The fixed base of a radiator thermostat, 500,000 a year. Heights run from its seat on the hot valve. It locks on the valve's 19 mm hexagon in twelve positions. A nut with a 26 mm flange bore goes over the foot, stays captive, pulls down at 2.6 with 1,850 N and slides back 5 mm. A 26.5 mm spring (6 N) stands at 11.4 under a plunger's 28.2 mm head. The cage's teeth, two-start, right-hand, lead 6.6, reach in from 36.4 to 33.6 mm diameter, 1.9 wide at the root and 1.15 at the tip, between 31 and 40. The cage's ring, 41.2 mm across, comes down to 21. A 1.8 mm wire ring with a 30° gap sits at 28.35 and must not turn. The dial's 54° lug, radius 21 to 23.5, stops after 270° at 8 Nm; it stands from 12.6 to 23.9 at the closed stop and from 17.5 to 28.8 at the open one. The dial, 55.2 mm across and with its rim down to 15.5, is read against this part.

One moulding in PA6-GF30 can carry the thread, the stop and the reading mark, with split slides for the outside.

Two hexagons turned by 30° give the bore its twelve teeth. The foot's lip stands 1 mm beyond the nut's flange bore; 1,850 N on its 74 mm² is 25 MPa. Six slits, 1.8 mm wide, let the foot spring inward as the nut goes on. The foot is 25.8 mm across, so the flange then hoops it with 0.1 mm of play a side.

The stop block gets what the turn leaves over: 360 - 270 - 54 = 36°. At 22 mm radius 8 Nm is 360 N, and a hoop just above the slits spreads that load round the neck. A 27° key fills the wire ring's gap and keeps it from turning.

The pointer leaves the neck below the dial's rim and hooks up outside it. The lug comes down to 12.6, as low as the pointer's arm, so the arm must stay under the stop block, within the 36° that the lug never enters. The pointer's inner face is at 28.8 mm radius, 1.2 mm clear of the widest line.

The model, in CadQuery:

```python
"""Socket."""

import math
import cadquery as cq

PLAY, FIT = 0.3, 0.1  # a side, between moulded pieces that move, and that are snapped together
NUT_L = 9
FLANGE_R = 13
LEAD_IN = 0.5
VALVE_HEX, TEETH_POINT, TEETH_RAKE = 19.1, 1.3, 42  # twelve pointed teeth take the valve insert's 19 mm hexagon, and run on to the ledge as ribs of the fingers
LIP_R, LIP_Z, LIP_RAMP, FOOT_R, FOOT_ROUND = 14, 2.6, 1, FLANGE_R - FIT, 0.8  # on the valve, the hexagon backs the fingers and the nut's flange hoops them
SLIT_ANGLES, SLIT_W, SLIT_TOP = range(30, 360, 60), 1.8, 16.9  # they lie between teeth, and run on through the neck so that the fingers can bend
SHOULDER_Z, BODY_R = NUT_L + PLAY, 16.5
LEDGE_Z, BODY_BORE, SOCKET_TOP = 11.4, 14.2, 41
POINTER_W, POINTER_ROOT, POINTER_T, POINTER_Z, POINTER_R, POINTER_BEND, POINTER_TIP = 5.5, 1.5, 1.4, 12.7, 30.2, 6.5, 23.5
GUSSET_R, GUSSET_Z, GUSSET_ARC = 22.5, 10, 7  # behind the pointer
STOP_BORE, STOP_R, STOP_Z, STOP_TOP, STOP_ARC = 21, 23.3, 15.2, 24, 36  # end stop of the handwheel, for the 8 Nm of EN 215
HOOP_R, HOOP_Z, HOOP_TOP = 20.4, 17.1, 19.9  # spreads the stop's load past the slits
GROOVE_R, GROOVE_Z, GROOVE_W, COLLAR_W, KEY_ARC = 16.35, 28.35, 2, 1, 27  # seat of the spring ring
GROOVE = (GROOVE_Z - GROOVE_W / 2, GROOVE_Z + GROOVE_W / 2)
LEAD, STARTS, THREAD_DEPTH, ROOT_W, TIP_W = 6.6, 2, 1.4, 1.9, 1.15
TOOTH_Z = 36
VALLEY_Z = TOOTH_Z - 0.15  # the springs push the cage outward, so the thread's play lies behind its teeth
CREST_R = BODY_R + THREAD_DEPTH
SEAM_R = 27.6


def rise(length, degrees=0.6):
    """What a draft or slope adds over a length."""
    return length * math.tan(math.radians(degrees))


def turned(points, arc=360):
    """An (r, z) outline revolved about z: a ring, or a sector centred on +x."""
    ring = cq.Workplane("XZ").polyline(points).close().revolve(arc, (0, 0, 0), (0, 1, 0))
    return ring.rotate((0, 0, 0), (0, 0, 1), -arc / 2)


def band(r0, r1, z0, z1, arc=360):
    return turned([(r0, z0), (r1, z0), (r1, z1), (r0, z1)], arc)


def spokes(r0, r1, width, z0, z1, angles, draft=0.6):
    """Radial bars at the angles, so wide at z0, and narrowing toward z1."""
    narrow = width / 2 - rise(abs(z1 - z0), draft)
    bar = (
        cq.Workplane("YZ", origin=(r0, 0, 0))
        .polyline([(-width / 2, z0), (width / 2, z0), (narrow, z1), (-narrow, z1)])
        .close()
        .extrude(r1 - r0)
    )
    return [bar.rotate((0, 0, 0), (0, 0, 1), angle) for angle in angles]


def helical(points, z, arc):
    """An outline (r, height) swept along the setting thread, which passes +x at z; one for each start."""
    helix = cq.Wire.makeHelix(LEAD, LEAD * arc / 360, BODY_R)
    ridge = (
        cq.Workplane("XZ").polyline(points).close()
        .sweep(cq.Workplane(obj=helix), isFrenet=True)
        .translate((0, 0, z - LEAD * arc / 720))
    )
    return [ridge.rotate((0, 0, 0), (0, 0, 1), 360 * k / STARTS - arc / 2) for k in range(STARTS)]


def socket_outside():
    """Foot with the nut's lip, shoulder, body with its hoop, and the spring ring's groove between two collars."""
    low, high = GROOVE
    outside = turned([(0, 0), (FLANGE_R + PLAY, 0), (LIP_R, LIP_RAMP), (LIP_R, LIP_Z), (FOOT_R, LIP_Z), (FOOT_R, SHOULDER_Z), (BODY_R - 0.4, SHOULDER_Z + FIT), (BODY_R, SHOULDER_Z + 0.5),
                      (BODY_R, HOOP_Z), (HOOP_R, HOOP_Z + FIT), (HOOP_R, HOOP_TOP - 2 * FIT), (BODY_R, HOOP_TOP - FIT),
                      (BODY_R, low - 2 * COLLAR_W), (CREST_R, low - COLLAR_W), (CREST_R, low), (GROOVE_R, low), (GROOVE_R, high), (CREST_R, high),
                      (CREST_R, high + COLLAR_W), (0, high + COLLAR_W)])
    return outside.edges(cq.selectors.NearestToPointSelector((0, 0, SHOULDER_Z))).fillet(FOOT_ROUND)


def socket_bore():
    mouth = BODY_BORE + rise(SOCKET_TOP - LEDGE_Z)
    return turned([(0, LEDGE_Z), (BODY_BORE, LEDGE_Z), (mouth, SOCKET_TOP - LEAD_IN), (mouth + LEAD_IN, SOCKET_TOP), (0, SOCKET_TOP)])


def setting_thread():
    """The socket's unbroken thread, cut half a turn at a time; the last half turn is open upward, so that the ridges begin bluntly."""
    pitch, r = LEAD / STARTS, CREST_R + 0.4
    floor, mouth = (pitch - ROOT_W) / 2, (pitch - TIP_W) / 2 + 0.1
    valley = [(BODY_R, -floor), (r, -mouth), (r, mouth), (BODY_R, floor)]
    thread = band(0, CREST_R, GROOVE[1] + COLLAR_W, SOCKET_TOP)
    for k, outline in enumerate([valley] * 3 + [valley[:2] + [(r, pitch), (BODY_R, pitch)]]):
        for half in helical(outline, VALLEY_Z + (k - 1.5) * pitch, 180):
            thread = thread.cut(half.rotate((0, 0, 0), (0, 0, 1), 90))
    # The flanks are eased by a tenth where the mould splits
    for k in (-1, 0, 1):
        ease = (
            cq.Workplane("XZ").polyline(valley).close()
            .extrude(BODY_R, both=True)
            .translate((-FIT, 0, VALLEY_Z + k * pitch))
        )
        thread = thread.cut(ease).cut(ease.mirror("YZ"))
    return thread


slits = spokes(VALVE_HEX / 2, CREST_R, SLIT_W, 0, SLIT_TOP, SLIT_ANGLES)
stop = (
    cq.Workplane("XZ", origin=(0, 0, STOP_Z))
    .rect(SEAM_R, STOP_TOP - STOP_Z, centered=False)
    .extrude(STOP_R / 2, both=True, taper=0.6)
    .intersect(turned([(BODY_R - 1, STOP_Z + FIT), (STOP_R, HOOP_Z), (STOP_R, STOP_TOP), (STOP_BORE + FIT, STOP_TOP), (STOP_BORE, HOOP_TOP - FIT), (BODY_R - 1, HOOP_TOP + FIT)], STOP_ARC))
)
socket = setting_thread().union(socket_outside())
# Key between the spring ring's ends, and the block that stops the handwheel
socket = socket.union(band(BODY_R - 1, CREST_R, *GROOVE, KEY_ARC)).union(stop)
# Pointer, on its gusset
gusset = turned([(BODY_R - 1, GUSSET_Z), (GUSSET_R, POINTER_Z - 1), (GUSSET_R, POINTER_Z + 1), (BODY_R - 1, POINTER_Z + 1)], GUSSET_ARC)
hook = (
    cq.Workplane("XZ")
    .polyline([(BODY_R - 1, POINTER_Z), (POINTER_R, POINTER_Z), (POINTER_R, POINTER_TIP - 1.5), (POINTER_R - 0.9, POINTER_TIP), (POINTER_R - POINTER_T, POINTER_TIP),
               (POINTER_R - POINTER_T, POINTER_Z + POINTER_ROOT), (BODY_R - 1, POINTER_Z + POINTER_ROOT)])
    .close()
    .extrude(POINTER_W / 2, both=True)
    .edges(cq.selectors.NearestToPointSelector((POINTER_R, 0, POINTER_Z)))
    .fillet(POINTER_BEND)
    .edges(cq.selectors.NearestToPointSelector((POINTER_R - POINTER_T, 0, POINTER_Z + POINTER_ROOT)))
    .fillet(POINTER_BEND - POINTER_T)
)
flank = (
    cq.Workplane("YZ", origin=(POINTER_R, 0, 0))
    .polyline([(0.4, POINTER_TIP + 0.5), (POINTER_W / 2 + 0.5, POINTER_TIP - 6), (POINTER_W / 2 + 0.5, POINTER_TIP + 0.5)])
    .close()
    .extrude(-POINTER_BEND)
)
socket = socket.union(gusset).union(hook.cut(flank).cut(flank.mirror("XZ")))
# Bore with the spring's ledge, teeth for the valve, and slits that let the foot spring and keep the valve's heat away
socket = socket.cut(socket_bore())
for turn in (0, 30):
    for z, taper in ((LEDGE_Z, 0.6), (TEETH_POINT, TEETH_RAKE)):
        hexagon = (
            cq.Workplane("XY")
            .polygon(6, VALVE_HEX + 2 * rise(z, taper), circumscribed=True)
            .workplane(offset=z)
            .polygon(6, VALVE_HEX, circumscribed=True)
            .loft()
        )
        socket = socket.cut(hexagon.rotate((0, 0, 0), (0, 0, 1), turn))
for slit in slits:
    socket = socket.cut(slit.faces(">Z").edges().filter(lambda edge: edge.Length() > SLIT_W).fillet(SLIT_W / 3))

result = socket
```
